At the ankle of a prosthetic leg, the 30 mm aluminium shin tube needs a permanent, sealed end that joins it to the foot. The tube's end is square and bored 25.3 mm H7, 49 mm deep, with a 1.5 mm chamfer at the mouth; the foot offers a dome of 25 mm radius and a four-sided stud which, measured from the dome's centre, is 12.7 mm across at 23.5 mm, widens at 14 degrees a side, has its corners turned to 19 mm across and ends at 35.5 mm. Four M8 set screws must hold that stud and tilt it 7 degrees each way, under 1,334 N and 168 N m at each of 3 million steps; sweat collects here, a sock leaves room for 25 mm round the axis, and 1,500 are made a year.

The tube never leaves this end, so it needs no clamp. A spigot pressed into it carries the moment over a long seat. It goes in wet with retaining compound, which seals the seat and keeps it from fretting. As drawn the end is still not sealed: the bore runs right through, and sweat that creeps past the set screws into the cup gets up into the tube. A plastic plug must be glued into the 18 mm bore, above the stud, before the spigot is pressed in. The part is turned and milled from 420 stainless and tempered; the spigot is ground afterwards, because the press fit depends on hundredths.

The spigot is 25.35 mm across, 0.05 more than the tube's bore, and 48 mm long. At its root, with an 18 mm bore, it bears 168 N m / 1,193 mm³ = 141 MPa, and a 1.5 mm round there fits the tube's chamfer. The bore widens to 22 mm at the tip, so that the spigot bends with the tube and does not pry at its end. The tube's end stands on a 33.5 mm shoulder, which takes the weight.

Below is a cup for the dome. Four bosses reach 21 mm from the axis and give each set screw over 8 mm of thread, inside the sock's room. At full tilt a screw 14 mm long runs further in after the stud, and about 6 mm of its thread still hold.

The model, in FreeCAD:

```python
"""Tube adapter. z runs up the tube's axis from the cup's rim, 19 mm above the dome's centre.

DOME_CENTRE, PYRAMID_ROOT and RECEIVER_RIM are heights over a plane 16 mm above that centre.
"""

import math
import FreeCAD as App
import Part
from FreeCAD import Vector

DOME_R = 25
DOME_CENTRE = -16
PYRAMID_ROOT = 7.5
PYRAMID_NECK = 12.7
PYRAMID_FLANK = 14  # of the stud, and of the pocket's walls, which a 76 degree dovetail mill cuts
RECEIVER_RIM, RECEIVER_D, RECEIVER_BORE, SLEEVE_D, TUBE_STOP = 3, 38, 27.5, 33.5, 20
BOSS_REACH, BOSS_W = 21, 13  # round each set screw
RECEIVER_PILOT = 20
POCKET_W, POCKET_R, POCKET_DEPTH = 27, 9, 15  # at its floor; its walls follow the pyramid's flanks, so that the threads reach far in
SET_SCREW_D = 8
SET_SCREW_UP = 6
ADAPTER_L = 40
SPIGOT_SEAT_D, SPIGOT_L, SPIGOT_PRESS = 25.3, 48, 0.05  # the adapter's ground spigot carries the ankle's moment into the tube, which is bored H7
SPIGOT_ROOT_R, SPIGOT_LEAD, SPIGOT_LEAD_ANGLE = 1.5, 1.5, 15
SPIGOT_BORE, SPIGOT_TIP_BORE, ADAPTER_ROOM = 18, 22, 28  # its wall thins toward the tip, so that it bends with the tube
ROOT_R = 4.2  # inside corners beside the bosses


def polar(radius, angle):
    return radius * math.cos(math.radians(angle)), radius * math.sin(math.radians(angle))


def tan(angle):
    return math.tan(math.radians(angle))


def outline(points):
    """A closed wire through points; a third number is the radius of the arc that leads to that point."""
    edges = []
    for a, b in zip(points, [*points[1:], points[0]]):
        start, end = Vector(a[0], a[1], 0), Vector(b[0], b[1], 0)
        if len(b) > 2:
            # a positive radius bulges to the left of the way from start to end
            chord = end - start
            sagitta = abs(b[2]) - math.sqrt(b[2] ** 2 - (chord.Length / 2) ** 2)
            left = Vector(-chord.y, chord.x, 0).normalize()
            middle = (start + end) * 0.5 + left * math.copysign(sagitta, b[2])
            edges.append(Part.Arc(start, middle, end).toShape())
        else:
            edges.append(Part.LineSegment(start, end).toShape())
    return Part.Wire(edges)


def turned(profile):
    """A profile of (radius, z), revolved about z."""
    face = Part.Face(outline(profile))
    face.rotate(Vector(0, 0, 0), Vector(1, 0, 0), 90)
    return face.revolve(Vector(0, 0, 0), Vector(0, 0, 1), 360)


def dome_z(r):
    return DOME_CENTRE + math.sqrt(DOME_R ** 2 - r * r)


SEAT_EDGE = math.sqrt(DOME_R ** 2 - (RECEIVER_RIM - DOME_CENTRE) ** 2)
CUP_DEPTH = dome_z(RECEIVER_BORE / 2) - RECEIVER_RIM
RECEIVER_SEAT = [(SEAT_EDGE, 0), (RECEIVER_BORE / 2, CUP_DEPTH, -DOME_R), (RECEIVER_PILOT / 2, CUP_DEPTH + (RECEIVER_BORE - RECEIVER_PILOT) / 2)]
RECEIVER_NOSE = [(RECEIVER_D / 2 - 1.5, 0), (BOSS_REACH, 10, -17)]
RECEIVER_WAIST = [(SLEEVE_D / 2, TUBE_STOP), (BOSS_REACH, 11, 14)]
ROOM_FROM, SPIGOT_R, SPIGOT_END = POCKET_DEPTH - 0.5, (SPIGOT_SEAT_D + SPIGOT_PRESS) / 2, ADAPTER_L + SPIGOT_L
SPIGOT_OUTSIDE = [(SPIGOT_R - SPIGOT_LEAD * tan(SPIGOT_LEAD_ANGLE), SPIGOT_END), (SPIGOT_R, SPIGOT_END - SPIGOT_LEAD), (SPIGOT_R, ADAPTER_L + SPIGOT_ROOT_R),
                  (SPIGOT_R + SPIGOT_ROOT_R, ADAPTER_L, -SPIGOT_ROOT_R)]
SPIGOT_INSIDE = [(SPIGOT_TIP_BORE / 2, SPIGOT_END), (SPIGOT_BORE / 2, ADAPTER_L)]


def pyramid_room(top):
    return [(RECEIVER_BORE / 2, top), (RECEIVER_BORE / 2, ROOM_FROM), (RECEIVER_PILOT / 2, ROOM_FROM)]


def sleeve_end(length):
    return [(SLEEVE_D / 2 - 0.5, length), (SLEEVE_D / 2, length - 0.5)]


def set_screws():
    """In a receiver: from the tip of each set screw outward, square to the pyramid's flank."""
    r, z = PYRAMID_NECK / 2 + SET_SCREW_UP * tan(PYRAMID_FLANK), PYRAMID_ROOT + SET_SCREW_UP - RECEIVER_RIM
    return [Part.makeCylinder(SET_SCREW_D / 2, BOSS_REACH, Vector(*polar(r, a), z), Vector(*polar(1, a), -tan(PYRAMID_FLANK)))
            for a in range(0, 360, 90)]


def receiver_bosses(length):
    """Seen along the tube: what stays of the turned bulge."""
    reach = BOSS_REACH + 2 * ROOT_R
    along_x = Part.makeBox(2 * reach, BOSS_W, length, Vector(-reach, -BOSS_W / 2, 0))
    along_y = Part.makeBox(BOSS_W, 2 * reach, length, Vector(-BOSS_W / 2, -reach, 0))
    bosses = Part.makeCylinder(RECEIVER_D / 2, length).multiFuse([along_x, along_y]).removeSplitter()
    corners = [e for e in bosses.Edges
               if abs(e.BoundBox.ZLength - length) < 0.001 and math.hypot(e.CenterOfMass.x, e.CenterOfMass.y) < BOSS_REACH]
    return bosses.makeFillet(ROOT_R, corners)


def rounded_square(width, radius, z):
    h, c = width / 2, width / 2 - radius
    wire = outline([(h, -c, -radius), (h, c), (c, h, -radius), (-c, h), (-h, c, -radius), (-h, -c), (-c, -h, -radius), (c, -h)])
    return wire.translated(Vector(0, 0, z))


def pocket():
    inset = POCKET_DEPTH * tan(PYRAMID_FLANK)
    floor = rounded_square(POCKET_W, POCKET_R, POCKET_DEPTH)
    mouth = rounded_square(POCKET_W - 2 * inset, POCKET_R - inset, 0)
    return Part.makeLoft([mouth, floor], True, True)


def receiver(length, bore):
    body = turned([(0, length), *sleeve_end(length), *RECEIVER_WAIST, RECEIVER_NOSE[1][:2], (*RECEIVER_NOSE[0], -RECEIVER_NOSE[1][2]), (0, 0)])
    body = body.common(receiver_bosses(length))
    body = body.cut(turned([(0, 0), *RECEIVER_SEAT, *bore[::-1], (0, length)]))
    body = body.cut(pocket())
    for screw in set_screws():
        body = body.cut(screw)
    return body.removeSplitter()


adapter = receiver(ADAPTER_L, [SPIGOT_INSIDE[-1], (SPIGOT_BORE / 2, ADAPTER_ROOM), *pyramid_room(ADAPTER_ROOM)])
adapter = adapter.fuse(turned(SPIGOT_OUTSIDE + SPIGOT_INSIDE[::-1])).removeSplitter()

result = adapter
Part.show(result)
```
